- Cover over the driver electronics at the back of a joint actuator. Technicians take it off to change the board.
- Datum: the seat in the rear cap, at the floor of a Ø85.1 recess 1.3 mm deep. Heights count outward from it, angles from the plug side, clockwise as seen from outside.
- The cap has four M2.5 threads on Ø77, at 52.5°, 127.5°, 232.5° and 307.5°.
- Under the cover a motor plug and its socket stand 1.1 mm above the seat, up to 40 mm from the axis, between 142° and 176°.
- At 0° a power socket 14 mm wide stands 1.3 mm above the seat, with solder tails behind it. The harness plug needs an open bay 20.6 mm wide from 33.5 mm off the axis outward.
- No more than 3 mm may stand out of the cap.
- Dust and knocks; no gasket is planned. 1,500 a year.

Knocks land here first, so I want a stiff plate, yet the plugs below need height. A disc 3.3 mm thick sits 1.3 mm in the recess and stands 2 mm proud. At Ø85 it has 0.05 mm of play all round, and that close fit is the dust barrier at the rim.

From below I mill a room 1.5 mm deep. It leaves a 1.8 mm skin and clears the motor plug by 0.4 mm. Four Ø7.5 bosses stay at full thickness under the countersunk screws, so tightening them doesn't bend the skin.

The bay for the harness plug is cut right through. Behind it a relief 14.7 mm wide and 1.65 mm deep clears the front of the socket by 0.35 mm; the room clears the rest by 0.2 mm. Left open, the 0.35 mm gap round the socket leads dust from the open bay to the board, and is seven times as wide as the one at the rim. So once the cover is screwed down, a bead of neutral-cure silicone is pressed into the gap from the bay, all round the socket, and wiped flush with its mouth, clear of the contacts. It must skin over before the harness plug goes in. To change the board, the technician first cuts the bead round the socket with a thin blade, so that the cover doesn't pull at the solder joints, and lays a new one afterwards.

The part is turned and milled from 6061-T6 and anodised black. The bay and bosses are short milling cuts, which doesn't justify a casting tool at 1,500 a year.

CAD program (build123d, mm):

```python
"""Lid. Z = 0 is the seat in the rear cap, outward is -Z (the rear), and +X points to the plug side."""

from math import cos, dist, radians, sin
from build123d import *

lead_in = 0.3
clearance_of = {2.5: 2.9, 3: 3.4}  # ISO 273 medium holes
countersink_of = {2.5: 5.8, 3: 6.9}  # for ISO 10642 heads, which lie just under the face
corner_r = 2.5  # inside corners of milled pockets
outer_d = 106
small_screw = 2.5
lid_d = 85
lid_proud = 2
lid_sunk = 1.3
lid_edge = 0.5
inner_bay_w, inner_bay_floor, bay_corner_r = 20.6, 33.5, 3.3
lid_skin, lid_room_d, lid_room_flat, lid_circle, boss_d = 1.8, 82.4, 29, 77, 7.5
lid_angles = [a + way * 37.5 for a in (90, 270) for way in (-1, 1)]
room_flat = 32
socket_w = 14
socket_room = 0.35  # filled with silicone once the lid is screwed down
DOWN = (Align.CENTER, Align.CENTER, Align.MAX)


def polar(r, angle):
    return r * cos(radians(angle)), r * sin(radians(angle))


def on_circle(d, angles):
    return [polar(d / 2, a) for a in angles]


def lathe_section(outside, inside):
    """Outer and inner contour as (radius, z), rear to front, from corners (diameter, z) or (diameter, z, chamfer)."""
    loop = [(p[0] / 2, p[1], p[2] if len(p) > 2 else 0) for p in outside + inside[::-1]]
    corners = []
    for k, (r, z, size) in enumerate(loop):
        sides = (loop[k - 1][:2], loop[(k + 1) % len(loop)][:2])
        corners.append([(r + (a - r) * size / dist((r, z), (a, b)), z + (b - z) * size / dist((r, z), (a, b))) for a, b in sides] if size else [(r, z)])
    return sum(corners[:len(outside)], []), sum(corners[len(outside):], [])[::-1]


def half_section(section):
    with BuildSketch(Plane.XZ) as sketch:
        Polygon(*section[0], *section[1][::-1], align=None)
    return sketch.sketch


def face_at(z, places, rear=False):
    """Places for holes that enter the face at z, from the front or from the rear."""
    return Locations(*[Location((x, y, z), (180 * rear, 0, 0)) for x, y in places])


def bored(d, depth):
    Cylinder(d / 2, depth, align=DOWN, mode=Mode.SUBTRACT)


def mouth(d, depth):
    Cone(d / 2, d / 2 + depth, depth, align=DOWN, mode=Mode.SUBTRACT)


def countersunk(d, depth):
    bored(clearance_of[d], depth)
    mouth(clearance_of[d], (countersink_of[d] - clearance_of[d]) / 2)


def pocket(sketch, z_from, z_to):
    extrude(Pos(0, 0, z_from) * sketch, abs(z_to - z_from), dir=(0, 0, 1 if z_to > z_from else -1), mode=Mode.SUBTRACT)


def milled(plan):
    """What a cutter leaves of a pocket's outline."""
    return Sketch([Face(plan.faces().sort_by(SortBy.AREA)[-1].outer_wire().offset_2d(-corner_r).offset_2d(corner_r))])


def slot_plan(start, end, width, angle=0, radius=corner_r):
    """A rounded rectangle on the radial line at an angle, from one radius to another."""
    with BuildSketch() as plan:
        with PolarLocations((start + end) / 2, 1, angle):
            RectangleRounded(end - start, width, radius)
    return plan.sketch


def inner_bay_plan():
    return slot_plan(inner_bay_floor, outer_d / 2 + 2 * bay_corner_r, inner_bay_w, radius=bay_corner_r)


def socket_window_plan():
    return slot_plan(room_flat - 2 * corner_r, inner_bay_floor + 2 * corner_r, socket_w + 2 * socket_room)


lid_t = lid_sunk + lid_proud
lid_section = lathe_section([(lid_d, -lid_t, lid_edge), (lid_d, 0, lead_in)], [(0, -lid_t), (0, 0)])


def lid_room_plan():
    with BuildSketch() as plan:
        Circle(lid_room_d / 2)
        with Locations((lid_room_flat, 0)):
            Rectangle(lid_d, lid_d, align=(Align.MIN, Align.CENTER), mode=Mode.SUBTRACT)
        with Locations(*on_circle(lid_circle, lid_angles)):
            Circle(boss_d / 2, mode=Mode.SUBTRACT)
    return milled(plan)


with BuildPart() as lid:
    revolve(half_section(lid_section), Axis.Z)
    pocket(inner_bay_plan(), 0, -lid_t)
    pocket(lid_room_plan(), 0, lid_skin - lid_t)
    pocket(socket_window_plan(), 0, -lid_sunk - socket_room)
    with face_at(-lid_t, on_circle(lid_circle, lid_angles), rear=True):
        countersunk(small_screw, lid_t)

result = lid.part
```
